Each fan module's socket needs ten of these, 200,000 a year. The part joins a finger on a circuit board's edge to one core of a cable, with no soldering, and carries 0.8 A.

Measure forward from the socket's rear face and outward from the board's middle plane. The board is 1.57 mm thick and its edge stops 10.5 forward. Each contact has a plastic cell, 1.7 wide, from 0.4 to 2.3 outward and from 2.8 to 15.7 forward, open toward the board from 9.5 on. It goes in from behind, and a plastic bed beside the cell's entrance, 2.8 forward, can stop it.

The cores are 24 AWG, 1.3 over the insulation, and cross 1.5 forward, square to the board. They lie 1.27 apart, while cells in a row are 2.54 apart; a second row faces the first. Each core is 0.635 to one side of its cell's middle.

A spring, a grip and a wire joint in one strip suggest phosphor bronze: 0.4 mm thick, stamped in a progressive die, with gold over nickel.

The spring rises to a hump just under the cell's roof and then slopes back to a crest 0.24 mm from the board's middle plane. The board lifts it by 0.55 mm and presses the hump against the roof. I estimate 2.3 N, to be tested. At the hump that means 2.3 x 7.2 / 0.04 = about 410 MPa, so the strip must be of spring temper. The crest ends 3.2 mm past the board's edge.

At the rear, a fork with a 0.35 mm slot cuts through the insulation and grips the copper. It stands 0.635 mm to one side, so the same piece, turned over, serves the facing row. The fork's back seats on the bed, and barbs 2.0 mm across hold it in the cell.

CAD program (CadQuery, mm):

```python
"""Contact. Its shank lies on the web between the rows and its hump on the cell's roof. Its crest stands well inside the card's way, so that the card lifts it and presses the hump home. Here z = 0 is the cell's inner wall, 0.4 outward from the board's middle plane."""

from math import cos, radians, sin
import cadquery as cq

SOCKET_H = 9.6
PITCH = 2.54
CELL_W = 1.7
CELL_END = 15.7
BED_X = 2.8
CORE_PITCH = PITCH / 2
STRIP, STRIP_R, SHANK_W, TIP_W, BARB_X, BARB_BITE = 0.4, 1.2, 1.6, 1.2, 3.4, 0.15
FORK_TIP, FORK_W, FORK_SLOT, FORK_ROOT = -0.6, 1.6, 0.35, 2.1
KNEE_X, SPRING_LEGS = 4.5, [(2.3, 45), (8.1, -13.5), (1.4, 33)]  # length and slope of rise, beam and lead-in


def polar(r, angle):
    return r * cos(radians(angle)), r * sin(radians(angle))


def contact_outline(end):
    """Fork, barbed shank and tapered beam in plan. The fork stands half a core to one side, so that the two rows interleave, and its back seats on the bed."""
    fork, shank, barb = -CORE_PITCH / 2, SHANK_W / 2, CELL_W / 2 + BARB_BITE

    def edge(s, neck):
        slot, outside = fork + s * FORK_SLOT / 2, fork + s * FORK_W / 2
        tine = [(FORK_ROOT, slot), (FORK_TIP + 0.8, slot), (FORK_TIP, (slot + outside) / 2), (FORK_TIP, outside), (neck, outside)]
        tooth = [(BED_X, s * shank), (BARB_X - 0.2, s * shank), (BARB_X - 0.2, s * barb), (BARB_X, s * barb), (BARB_X + 0.5, s * shank)]
        return [*tine, *tooth, (end, s * TIP_W / 2)]

    return edge(-1, BED_X) + edge(1, FORK_ROOT)[::-1]


line = [(FORK_TIP, STRIP / 2), (KNEE_X, STRIP / 2)]
for leg in SPRING_LEGS:
    dx, dz = polar(*leg)
    line.append((line[-1][0] + dx, line[-1][1] + dz))
slopes = [0] + [slope for _, slope in SPRING_LEGS]


def strip_side(offset):
    """Sharp-cornered side of the strip, at an offset from its middle line."""
    points = []
    for (x, z), before, after in zip(line, [0, *slopes], [*slopes, slopes[-1]]):
        dx, dz = polar(offset / cos(radians((after - before) / 2)), (before + after) / 2 + 90)
        points.append((x + dx, z + dz))
    return points


top, bottom = strip_side(STRIP / 2), strip_side(-STRIP / 2)
contact = (
    cq.Workplane("XZ", origin=(0, PITCH, 0))
    .polyline(top + bottom[::-1])
    .close()
    .extrude(2 * PITCH)
)

# inside and outside corner of each bend
for inside, outside in [(top[1], bottom[1]), (bottom[2], top[2]), (top[3], bottom[3])]:
    for (x, z), radius in [(inside, STRIP_R), (outside, STRIP_R + STRIP)]:
        contact = contact.edges("|Y").edges(cq.selectors.NearestToPointSelector((x, 0, z))).fillet(radius)

plan = (
    cq.Workplane("XY", origin=(0, 0, -SOCKET_H))
    .polyline(contact_outline(CELL_END))
    .close()
    .extrude(2 * SOCKET_H)
)

result = contact.intersect(plan)
```
